Both ends of a trailer mover's aluminium spine need an upper cover. One carries a display, the other the power switch, and one part should serve for both. Datum: centre of the spine's end face at ground level; x out, y across, z up, mm.
- Spine: 132 wide at its top, z 210, with 3 mm wings at z 165 out to y ±126. M5 threads, 14 deep, at y ±59, z 192.
- Light leads come out under the wings at y ±125, z 157, and turn inward.
- A separate lower cover ends at z 118.7.
- Fenders: 1.5 mm sheet, top at z 153; they reach x 6 at y ±133, and less beyond.
- Track wheels: axis at x −21 when furthest out, z 70, radius 70 over the lugs, from y ±61 outward; their flange discs, radius 62, begin at y ±55.5. Keep 10 clear.
- Panel to mount: 72 wide, about 60 long, 2 thick, held by glue or four M3 screws. Behind it is a 44 × 30 × 9 display or a 16 mm switch.
- A 2.4 GHz receiver sits just inside.
- Sun, rain and knocks. 1,000 a year.

The receiver rules out metal, and sun rules out plastics that chalk, so this is injection-moulded ASA. Using one shape at both ends puts 1,000 a year on one mould.

The wall is 3 mm, and 2 at the rim of the wings' floors and under the nose's shoulders, with 1.5 mm radii in the inside corners and 2 degrees of draft, but 1 under the wings and 0.8 round the screws; the wings' tips and lower edges, and the nose's foot and shoulders, lean 4 degrees, where the mould's halves shut.

The nose reaches 44 mm out. Its panel face leans back 29 degrees, so a standing operator can read it. The panel lies in a seat sunk 3 mm, round an opening 50 mm wide; the four M3 holes serve the switch panel and are covered by the glued window. They stand square to the face, 29 degrees off the mould's draw, so they are drilled after moulding. The seat's lower wall leans 31 degrees from the face's normal, inside and out, and so has 2 degrees of draft; at 24 degrees inside, it would catch the core with an undercut of about 0.2 mm.

Over the wheels the wings have a floor at z 149, and below it only their front face runs on. That keeps 11 mm to the lugs with the wheel furthest out. With its sides at y ±54 all the way down, the nose would pass 7 mm from the tracks and only 1.5 mm from the turning flange discs. So below z 145 it narrows to a foot at y ±45, 10.5 mm from the discs and 16 from the tracks, and its shoulders keep 10.5 mm to the lugs. The wings' front face stops short of the foot, so that the mould reaches the shoulders from the front. The lower cover's sides, at y ±54 too, pass the same discs; its designer is asked to bring them in to y ±45 as well, with openings for the wheels' tension blocks, which stand out past the spine's end there and reach y ±51 from z 54 to 86. Two M5 screws sit in deep pockets on 4 mm of plastic.

CAD program (CadQuery, mm):

```python
"""End cap, from the centre of the spine's end face at ground level: here x is across, y up and z out."""

import math
import cadquery as cq

CLEAR = {3: 3.4, 4: 4.5, 5: 5.5, 6: 6.6, 8: 9}
COVE_Z = 174
WING_Z = 165
WING_FLAT = 104
WING_SCREW_Y = 112
PORT_Y = 59
PORT_Z = 192
CAP_WALL, CAP_DRAFT = 3, 2
SHUT_DRAFT = 4  # on the wings' tips and lower edges, where the mould's halves shut on each other
CAP_FILLET = 1.5
SEAT_FILLET = 0.4
EAR_Z, CAP_Y, CAP_TIP_Y, CAP_TIP_R, CAP_WING_LOW = 213, 68, 131, 5.5, 141
CHEEK_OUT, CAP_TIP_OUT, CHEEK_RAKE, CHEEK_SWEEP = 38, 22, 20, 10
WING_FLOOR, WING_FLOOR_T = 149, 2  # under it only the wing's face runs on, so that the wing stands 11 clear of the lugs with the wheel furthest out
NOSE_Y, NOSE_LOW, NOSE_OUT, NOSE_CROWN, NOSE_R = 54, 119, 44, 5, 9
FOOT_Y, FOOT_TOP = 45, 145  # up to this height the nose is narrower, and stands 10.5 clear of the wheels' flange discs
FACE_TOP_OUT, FACE_ANGLE, FACE_SINK = 9, 29, 3
FACE_W = 72
FACE_L = 62
FACE_ROUND = 14
OPENING_W, OPENING_FROM, OPENING_TO = 50, 10, 46
FACE_SCREWS = [(-31, 16), (31, 16), (-15, 55), (15, 55)]
CAP_SEAT, CAP_BORE = 4, 10.5


def tan(degrees):
    return math.tan(math.radians(degrees))


def polar(r, degrees):
    return r * math.cos(math.radians(degrees)), r * math.sin(math.radians(degrees))


def outline(corners):
    """A closed wire from corners (x, y), each rounded if it has a radius as its third number."""
    turn = sum(a[0] * b[1] - b[0] * a[1] for a, b in zip(corners, corners[1:] + corners[:1]))
    points = [cq.Vector(c[0], c[1], 0) for c in (corners if turn > 0 else corners[::-1])]
    face = cq.Face.makeFromWires(cq.Wire.makePolygon(points, close=True))
    for x, y, radius in [c for c in corners if len(c) == 3]:
        corner = min(face.Vertices(), key=lambda v: (v.Center() - cq.Vector(x, y, 0)).Length)
        face = face.fillet2D(radius, [corner])
    return face.outerWire()


def both_sides(half):
    """The corners of one half and of their mirror image in the y axis."""
    return half + [(-c[0], *c[1:]) for c in half[::-1] if c[0]]


def face_plane(down=0):
    """The cap's sloping face, or a plane so far under it: x across, y up the slope from its top edge."""
    normal = cq.Vector(0, *polar(1, 90 - FACE_ANGLE))
    return cq.Plane(cq.Vector(0, EAR_Z, FACE_TOP_OUT) - normal * down, cq.Vector(1, 0, 0), normal)


def face_outline(grow=0, above=0):
    w = FACE_W / 2 + grow
    return outline(both_sides([(w, above - 2), (w, 5 - FACE_L - grow, FACE_ROUND), (0, -FACE_L - grow - 1, 90)]))


def cheek_plane(side, down=0):
    """The face of one wing, or a plane so far under it: it leans out over the wheel, and runs forward into the nose."""
    normal = cq.Vector(side * tan(CHEEK_SWEEP), tan(CHEEK_RAKE), 1).normalized()
    origin = cq.Vector(side * CAP_TIP_Y, CAP_WING_LOW, CAP_TIP_OUT) - normal * down
    return cq.Plane(origin, cq.Vector(1, 0, -side * tan(CHEEK_SWEEP)), normal)


def shut_plane(x, y, across, up, inset):
    """A shut face of the wings through (x, y), facing (across, up), or a plane under it by a skin."""
    outward = cq.Vector(across, up, 0).normalized()
    origin = cq.Vector(x, y, CAP_TIP_OUT) - outward * (inset + CAP_TIP_OUT * tan(CAP_DRAFT))
    return cq.Plane(origin, cq.Vector(-up, across, 0), outward + cq.Vector(0, 0, tan(SHUT_DRAFT)))


def beyond(plane):
    """A block that takes away all that stands out over a plane."""
    return cq.Workplane(plane).rect(800, 800).extrude(200)


def at_ports(solid):
    """A solid at each of the two ports."""
    return cq.Workplane("XY").pushPoints([(-PORT_Y, PORT_Z), (PORT_Y, PORT_Z)]).eachpoint(lambda loc: solid.moved(loc))


def ridges(part):
    """The sharp outward edges of a room in a moulding, but for those on its rim."""
    body = part.val()

    def is_ridge(edge):
        middle = edge.positionAt(0.5)
        sides = [face.normalAt(middle).normalized() for face in edge.ancestors(body, "Face").Faces()]
        return (middle.z > 0.1 and math.degrees(sides[0].getAngle(sides[-1])) > 5
                and not body.isInside(middle + (sides[0] - sides[-1]).normalized() * 0.05))

    return part.edges().filter(is_ridge)


def nose_flank(inset):
    """The room beside the nose's foot for one wheel's flange disc, or that room grown by a skin."""
    lean, knee = tan(SHUT_DRAFT), NOSE_OUT - NOSE_CROWN
    y, edge, top = FOOT_Y - inset, NOSE_Y + 2, FOOT_TOP + (WING_FLOOR_T if inset else 0)
    side = (
        cq.Workplane("ZY")
        .polyline([(0, 0), (NOSE_OUT, 0), (NOSE_OUT, top + NOSE_OUT * lean), (0, top)])
        .close()
        .extrude(2 * NOSE_Y, both=True)
    )
    return (
        cq.Workplane("XZ")
        .polyline([(y, 0), (y - knee * lean, knee), (y - knee * lean - NOSE_CROWN, NOSE_OUT), (edge + NOSE_OUT * lean, NOSE_OUT), (edge, 0)])
        .close()
        .extrude(-EAR_Z)
        .intersect(side)
    )


def cap_body(inset):
    """The upper end cap filled in, less a skin."""
    low = WING_FLOOR + WING_FLOOR_T - inset if inset else CAP_WING_LOW
    # wings and ears follow the spine's outline, and run on past the shut faces
    end = CAP_TIP_Y + 9
    plan = outline(both_sides([(CAP_Y, EAR_Z, 12), (CAP_Y + 1.5, COVE_Z + 3, 17), (WING_FLAT, WING_Z + 3.5, 25), (end, WING_Z + 1.5), (end, low if inset else low - 5)]))
    if inset:
        plan = plan.offset2D(-inset, "intersection")[0]
    body = cq.Workplane(obj=plan).toPending().extrude(CHEEK_OUT - inset, taper=CAP_DRAFT)
    for side in (-1, 1):
        body = body.cut(beyond(shut_plane(side * CAP_TIP_Y, WING_Z + 2, side * (WING_Z + 2 - low), -1, inset)))
    if not inset:
        body = body.cut(beyond(shut_plane(0, low, 0, -1, inset)))
    body = (
        body.edges()
        .filter(lambda e: abs(e.Center().x) > WING_SCREW_Y and abs(e.tangentAt(0.5).z) > 0.9)
        .fillet(CAP_TIP_R - inset)
    )
    for side in (-1, 1):
        body = body.cut(beyond(cheek_plane(side, inset)))

    # nose
    y, front = NOSE_Y - inset, NOSE_OUT - inset
    rise = NOSE_OUT * tan(CAP_DRAFT)
    profile = (
        cq.Workplane("ZY")
        .polyline([(0, NOSE_LOW + inset), (NOSE_OUT, NOSE_LOW + inset + rise), (NOSE_OUT, EAR_Z - inset - rise), (0, EAR_Z - inset)])
        .close()
        .extrude(NOSE_Y, both=True)
    )
    nose = (
        cq.Workplane("XZ")
        .moveTo(-y, 0)
        .lineTo(y, 0)
        .lineTo(y - 2, front - NOSE_CROWN)
        .threePointArc((0, front), (2 - y, front - NOSE_CROWN))
        .close()
        .extrude(-EAR_Z)
        .edges("|Y and (not <Z)")
        .fillet(NOSE_R - inset)
        .intersect(profile)
    )
    flank = nose_flank(inset)
    body = body.union(nose).cut(flank).cut(flank.mirror("YZ")).cut(beyond(face_plane(inset)))

    # seat of the window or switch plate
    seat, high = face_plane(FACE_SINK + inset).location, FACE_SINK + 1 + inset
    wider = seat * cq.Location(cq.Vector(0, 1 - high * tan(FACE_ANGLE + CAP_DRAFT), high))  # so that the lower wall has its draft
    return body.cut(cq.Workplane(obj=cq.Solid.makeLoft(
        [face_outline(0.5 + inset, 14).moved(seat), face_outline(1.5 + inset, 14).moved(wider)], True)))


def screw_pocket(deep):
    cone = cq.Solid.makeCone(CAP_BORE / 2, CAP_BORE / 2 + 0.6, deep)
    return cq.Workplane(obj=cone).edges("<Z").fillet(SEAT_FILLET).translate((0, 0, CAP_SEAT)).val()


def cap_outside():
    return cap_body(0).cut(at_ports(screw_pocket(CHEEK_OUT + 5)))


def wheel_arch():
    """The room under one wing's floor, behind its face."""
    width, low = CAP_TIP_Y - NOSE_Y + 5, CAP_WING_LOW - 5
    arch = (
        cq.Workplane("XY", origin=(NOSE_Y, low, 0))
        .rect(width, WING_FLOOR - low, centered=False)
        .extrude(CHEEK_OUT, taper=CAP_DRAFT / 2)
        .cut(beyond(cheek_plane(1, CAP_WALL)))
    )
    return ridges(arch).fillet(CAP_FILLET)


def cap_moulding():
    # screw bosses
    room = cap_body(CAP_WALL).cut(at_ports(cq.Solid.makeCone(CAP_BORE / 2 + 2.5, CAP_BORE / 2 + 3.1, CHEEK_OUT + 5)))
    room = ridges(room).fillet(CAP_FILLET)
    arch = wheel_arch()
    # opening for the display or switch
    top, low = (face_plane(FACE_SINK).toWorldCoords((0, -down)).y for down in (OPENING_FROM, OPENING_TO))
    opening = (
        cq.Workplane("XY", origin=(0, (top + low - 2) / 2, 0))
        .placeSketch(cq.Sketch().rect(OPENING_W + 2, top - low + 4).vertices().fillet(4))
        .extrude(NOSE_OUT, taper=CAP_DRAFT)
    )
    return (
        cap_outside()
        .cut(room)
        .cut(arch)
        .cut(arch.mirror("YZ"))
        .cut(opening)
        .cut(at_ports(cq.Solid.makeCone(CLEAR[5] / 2 + 0.1, CLEAR[5] / 2, CAP_SEAT)))
    )


screws = (
    cq.Workplane(face_plane(FACE_SINK))
    .pushPoints([(x, -down) for x, down in FACE_SCREWS])
    .circle(CLEAR[3] / 2)
    .extrude(CAP_WALL + 0.5, both=True)
)

result = cap_moulding().cut(screws)
```
